A robot's upper arm has drives on its left; this side closes the right and carries the far bearings of both joints. Datum: shoulder axis (y = z = 0), x outward negative.
- Bearings, 50 mm bore and 7 mm wide: one on the shoulder axis, x = −46 to −39, one on the elbow axis at z = 230, x = −40 to −33. Their outer rings float in the shoulder and the elbow, which turn, with end faces at x = −46 and x = −40.
- Arm's flange at x = −47: M5 threads, 6 mm deep, at (y, z) = (−31, 60), (50, 62), (67, 165), (−6, 161); 4 mm dowels at (−21, 59) and (55.5, 88).
- Two motors, 40 mm square, reach x = −55 at (10, 90) and (27, 136).
- A 13 mm cable bundle enters through one bearing, leaves through the other, and twists as the joints turn. It must be reachable from outside. An M4 screw at (−16, 122), by the front wall (towards −y), holds its clip; another at (59, 110) takes an earth wire.
- Load: 1.4 kN radial at the shoulder bearing.
- Dry, indoors. 1,000 a year.

The shape is a deep tray with room for moving cables, so it is sand cast flat in A356 with one core, and milled from both sides. Its rim stands to x = −81, and a flat cover closes it with four M3 screws. The tray's floor is open where the two motors come through.

Two spigots, each 7 mm long, carry the bearings. They are held to 50.002–50.030 mm, so the inner rings are pressed on while the cheek is loose. A 42 mm bore through each leaves a 4 mm wall and plenty of room for the 13 mm bundle. Its tray side is rounded to 3 mm and its other end to 1 mm, as the wires twist over both. A 3 mm chamfer at 45° would leave two corners for them to rub on, and a plain end a sharp edge.

The bearings alone locate the cheek. The holes over the 4 mm dowels are 4.2 mm, so the dowels guide it on without forcing the bearings out of line. The four M5 screws clamp 6 mm of metal, on small raised bosses. With only 6 mm of thread beyond, they need a set torque: 5.5 N m, which pulls each with about 5.5 kN. Less may let the cheek slip, as friction alone carries the bearing's 1.4 kN. That load acts 112 mm below the screws' middle and puts about 1 kN on the worst one, against 0.2 × 5.5 = 1.1 kN. Much more strips the threads: in an arm of A356-T6, some 65 mm² in shear at 140 N/mm² hold about 9 kN.

The model, in CadQuery:

```python
"""Right cheek."""

import math
import cadquery as cq

UPPER_ARM = 230
DRAFT = 1
WALL = 4
PITCH = {2: 0.4, 2.5: 0.45, 3: 0.5, 4: 0.7, 5: 0.8, 8: 1.25}
CLEAR = {2: 2.4, 2.5: 2.9, 3: 3.4, 4: 4.5, 5: 5.5, 8: 9}
EARTH_BOSS_D = 10
SUPPORT_BORE = 50
SUPPORT_W = 7
SUPPORT_SHOULDER = 54
HEAD_X = (-46, 21)
ARM_OUTLINE = [(0, 0, 54.5), (45, 165, 36), (0, UPPER_ARM, 43), (-48, 157, -30)]
CHEEK_OUTLINE = [ARM_OUTLINE[0], (67, 165, 12), (34, 181, -12), (0, UPPER_ARM, 38.5), (-42, 184, -20), (-82, 150, -60)]
RIGHT_CHEEK = (-81, -47.5)
JOINT_X = -47
EDGE_R = 2.5
BRIDGE_OUTLINE = [(-29.5, 76.5, 5), (0, 67, 6), (32, 65, 5), (57, 151, 12), (38, 155.5, 12), (11, 140.5, 20)]  # the folded forearm rolls clear of its front
BRIDGE_WALL = 3.5
FLANGE_OUTLINE = [(-31, 60, 6), (0, 0, -58), (50, 62, 7), (67, 165, 7), (10, 171, -7), (-6, 161, 6.5)]
FLANGE_DOWELS, GUIDE_HOLE = [(-21, 59), (55.5, 88)], 4.2  # they only guide the right cheek on; its two bearings locate it
CHEEK_SCREWS = [(0, -48), (70, 142), (0, 262), (-28, 92)]
CABLE_BORE = 42
MOUTH_R, END_R = 3, 1  # the cable bores' edges, in the tray and at the spigot's end; the wires twist over both
CHEEK_CLIP = (-16, 122)
JOINT_GRIP = 6
CHEEK_EARTH_AT, CHEEK_EARTH_H = (59, 110), 8
ELBOW_X = 40
CHEEK_FLOOR, CHEEK_BOSS_X = JOINT_X - 5, -ELBOW_X - 1
SUPPORT_SPIGOT = SUPPORT_BORE + 0.01

JOINT_SEATS = [(y, z) for y, z, r in FLANGE_OUTLINE if r > 0]
CHEEK_SPIGOTS = [(HEAD_X[0], 0, 0), (-ELBOW_X, 0, UPPER_ARM)]  # the shoulders that the bearings stop on


def holes(points, x, d, depth):
    """Cylinders at these (y, z), from x towards +x."""
    return cq.Workplane("YZ", origin=(x, 0, 0)).pushPoints(points).circle(d / 2).extrude(depth)


def tapped(points, x, m, depth):
    """Blind threads; the drill goes three pitches further."""
    return holes(points, x, m, depth).union(holes(points, x, m - PITCH[m], depth + 3 * PITCH[m]))


def outline(rounds, x, inset=0):
    """Rounds (y, z, radius), counter-clockwise, joined by their tangents."""
    rounds = [(u, v, r - inset) for u, v, r in rounds]
    runs = []
    for (ua, va, ra), (ub, vb, rb) in zip(rounds, rounds[1:] + rounds[:1]):
        way = math.atan2(vb - va, ub - ua) + math.asin((ra - rb) / math.hypot(ub - ua, vb - va))
        out_u, out_v = math.sin(way), -math.cos(way)
        runs.append(((ua + out_u * ra, va + out_v * ra), (ub + out_u * rb, vb + out_v * rb)))
    sketch = cq.Workplane("YZ", origin=(x, 0, 0)).moveTo(*runs[0][0])
    for (start, end), following in zip(runs, runs[1:] + runs[:1]):
        sketch = sketch.lineTo(*end).tangentArcPoint(following[0], relative=False)
    return sketch.close()


def prism(rounds, x0, x1, inset=0):
    """A side outline, straight from x0 to x1."""
    return outline(rounds, x0, inset).extrude(x1 - x0)


def right_cheek_outside():
    outer, inner = RIGHT_CHEEK
    shell = (
        outline(CHEEK_OUTLINE, inner)
        .extrude(inner - outer, taper=DRAFT)
        .faces(">X").edges().fillet(EDGE_R)
        .mirror("YZ", (inner, 0, 0))
    )
    boss = (
        cq.Workplane("YZ", origin=(inner, 0, UPPER_ARM))
        .circle(ARM_OUTLINE[2][2] - 0.3)
        .extrude(CHEEK_BOSS_X - inner, taper=DRAFT)
    )
    return (
        shell
        .union(prism(BRIDGE_OUTLINE, inner, JOINT_X))
        .union(prism(FLANGE_OUTLINE, inner, JOINT_X))
        .union(boss)
    )


def spigot(seat):
    """A bearing's shoulder and spigot, with a lead-in."""
    return (
        cq.Workplane("YZ", origin=seat)
        .workplane(offset=-2)
        .circle(SUPPORT_SHOULDER / 2).extrude(2)
        .faces(">X").workplane()
        .circle(SUPPORT_SPIGOT / 2).extrude(SUPPORT_W)
        .faces(">X").edges().chamfer(0.3)
    )


def cable_bore(seat):
    """A bore for the cable bundle, rounded at both ends."""
    r, floor, end = CABLE_BORE / 2, CHEEK_FLOOR - seat[0], SUPPORT_W
    return (
        cq.Workplane("XY", origin=seat)
        .moveTo(floor - 1, 0)
        .lineTo(floor - 1, r + MOUTH_R + 1)
        .lineTo(floor, r + MOUTH_R + 1)
        .lineTo(floor, r + MOUTH_R)
        .tangentArcPoint((floor + MOUTH_R, r), relative=False)
        .lineTo(end - END_R, r)
        .tangentArcPoint((end, r + END_R), relative=False)
        .lineTo(end, r + END_R + 1)
        .lineTo(end + 1, r + END_R + 1)
        .lineTo(end + 1, 0)
        .close()
        .revolve(360, (0, 0, 0), (1, 0, 0))
    )


def right_cheek_room():
    outer = RIGHT_CHEEK[0]
    # lug on the front wall for the cable clip
    lug = (
        cq.Workplane("YZ", origin=(CHEEK_FLOOR - 5, CHEEK_CLIP[0] - 4, CHEEK_CLIP[1]))
        .slot2D(18, 10)
        .extrude(10)
    )
    room = (
        prism(CHEEK_OUTLINE, outer - 5, CHEEK_FLOOR, WALL + 0.7)
        .union(prism(BRIDGE_OUTLINE, CHEEK_FLOOR, JOINT_X + 5, BRIDGE_WALL))
        .cut(holes([CHEEK_EARTH_AT], CHEEK_FLOOR - CHEEK_EARTH_H, EARTH_BOSS_D, CHEEK_EARTH_H))
        .cut(holes(CHEEK_SCREWS, outer - 5, 8, CHEEK_FLOOR - outer + 5))
        .cut(lug)
        .cut(holes(JOINT_SEATS, JOINT_X - JOINT_GRIP, 9, 2))
    )
    for seat in CHEEK_SPIGOTS:
        room = room.union(cable_bore(seat))
    return room


cheek = right_cheek_outside()
for seat in CHEEK_SPIGOTS:
    cheek = cheek.union(spigot(seat))

cheek = (
    cheek
    .cut(right_cheek_room())
    .cut(holes(JOINT_SEATS, JOINT_X - JOINT_GRIP, CLEAR[5], JOINT_GRIP))
    .cut(holes(FLANGE_DOWELS, CHEEK_FLOOR, GUIDE_HOLE, JOINT_X - CHEEK_FLOOR))
    .cut(tapped(CHEEK_SCREWS, RIGHT_CHEEK[0], 3, 8))
    .cut(tapped([CHEEK_CLIP], CHEEK_FLOOR - 5, 4, 7))
    .cut(tapped([CHEEK_EARTH_AT], CHEEK_FLOOR - CHEEK_EARTH_H, 4, 8.6))
)

result = cheek
```
